- Keeps heat in the air plenum of a gas fireplace from the casing top above it.
- It lies loose on the plenum's flat top, 300 mm wide and 323 mm from front to back.
- A vertical vent passes through. Its axis is on the centreline, 126 mm behind the plenum's front edge.
- The vent's collar is 203 mm in diameter, with four lugs standing out 2.5 mm. The installer pushes the outer vent pipe down over it, as far as the plenum's top, and twists it to lock.
- The casing top is 37 mm above the plenum.
- Hot, dry, no load and no movement.
- 1,200 are needed a year.

Nothing loads this pad, so it can be soft and simply rest in place. Ceramic-fibre felt stands the heat and is cut in one stroke with a steel-rule die.

The outline is that of the plenum's top, 300 x 323 mm. The hole has to pass the vent pipe as well as the collar, and leave room for the pipe to be twisted over lugs that reach 208 mm across. At 226 mm it leaves 9 mm beyond each lug.

The hole sits toward the front, where the web is only 126 - 113 = 13 mm. That sets the thickness: 12 mm keeps the web wider than the felt is thick, so it survives die cutting and handling. A 230 mm hole would leave 11 mm and break that rule. Above the pad, 25 mm of air remains under the casing top.

The model, in OpenSCAD:

```openscad
// Centre insulation.
//
// The origin is on the vent's axis, at the pad's underside; y runs to the rear.
// VENT_Y, PLENUM_FRONT and FIRE_BACK are measured from the fireplace's face.

$fn = 256;

VENT_Y = 356;
VENT_HOLE_D = 226;
PAD_T = 12;
FIRE_BACK = 493;
DUCT_W = 300;
DUCT_DEPTH = 60;
PLENUM_FRONT = 230;
PLENUM_L = FIRE_BACK + DUCT_DEPTH - PLENUM_FRONT;

linear_extrude(PAD_T)
    difference() {
        translate([-DUCT_W / 2, PLENUM_FRONT - VENT_Y])
            square([DUCT_W, PLENUM_L]);
        circle(d = VENT_HOLE_D);  // the vent pipe passes down to the plenum
    }
```
